- Four per truck, 600 a year.
- Job: a fixing point for a removable steel deck lid that is opened at every service.
- Carrier: the inner face of a vertical 4 mm steel side plate. The lid's underside is level with the plate's top edge.
- Lid: 2 mm sheet with a clearance hole for an M6 screw, 24 mm in from the plate's inner face.
- The screw is driven from above; nobody can hold a nut below.
- Load: 1,000 N straight down at the screw when someone leans on the lid.
- Hands reach past it into the battery bay.

With no access from below, the thread has to be in the part. I use a flat laser-cut tab of 6 mm S235, tapped M6, which gives the screw one diameter of thread. It is welded to the side plate with its top level with the plate's edge, so the lid rests on both.

The tab is 50 mm wide and reaches 40 mm in, 16 of them past the hole. The 1,000 N acts 24 mm from the weld, so the bending stress there is 24,000 / (50 × 6² / 6) = 80 MPa, a third of the steel's yield. The 4 mm side plate takes the same moment and is the weaker of the two: if only the 50 mm behind the tab worked, it would see 24,000 / (50 × 4² / 6) = 180 MPa, about three quarters of yield, which still holds.

The lid leaves no room for a fillet on top, and the load would open a fillet underneath from its root. So the tab's top edge at the plate is ground to a 3 mm bevel before welding, and that seam is filled and dressed flush; a 3 mm fillet runs below. With 4.5 mm from the middle of the top seam to the tab's underside, the seam carries 24,000 / 4.5 = 5,300 N on 50 × 3 mm, or 36 MPa. The two free corners are rounded to 10 mm, because forearms pass them. The shape is symmetrical, so one part serves all four places.

CAD program (FreeCAD, mm):

```python
"""Lid lug. The origin is on the screw's axis at the lug's underside, z points up, and the side plate's inner face is at y = 24."""

import FreeCAD as App
import Part
from FreeCAD import Vector

BODY_Y = 464  # from the truck's middle to the side plate's inner face
LUG_Y = 440  # from the truck's middle to the screw
LUG_T = 6

lug = Part.makeBox(50, BODY_Y - LUG_Y + 16, LUG_T, Vector(-25, -16, 0))
corners = [
    e for e in lug.Edges
    if abs(e.CenterOfMass.y + 16) < 1e-6 and abs(e.CenterOfMass.z - LUG_T / 2) < 1e-6
]
lug = lug.makeFillet(10, corners)
lug = lug.cut(Part.makeCylinder(6 / 2, LUG_T + 2, Vector(0, 0, -1)))

result = lug
Part.show(result)
```
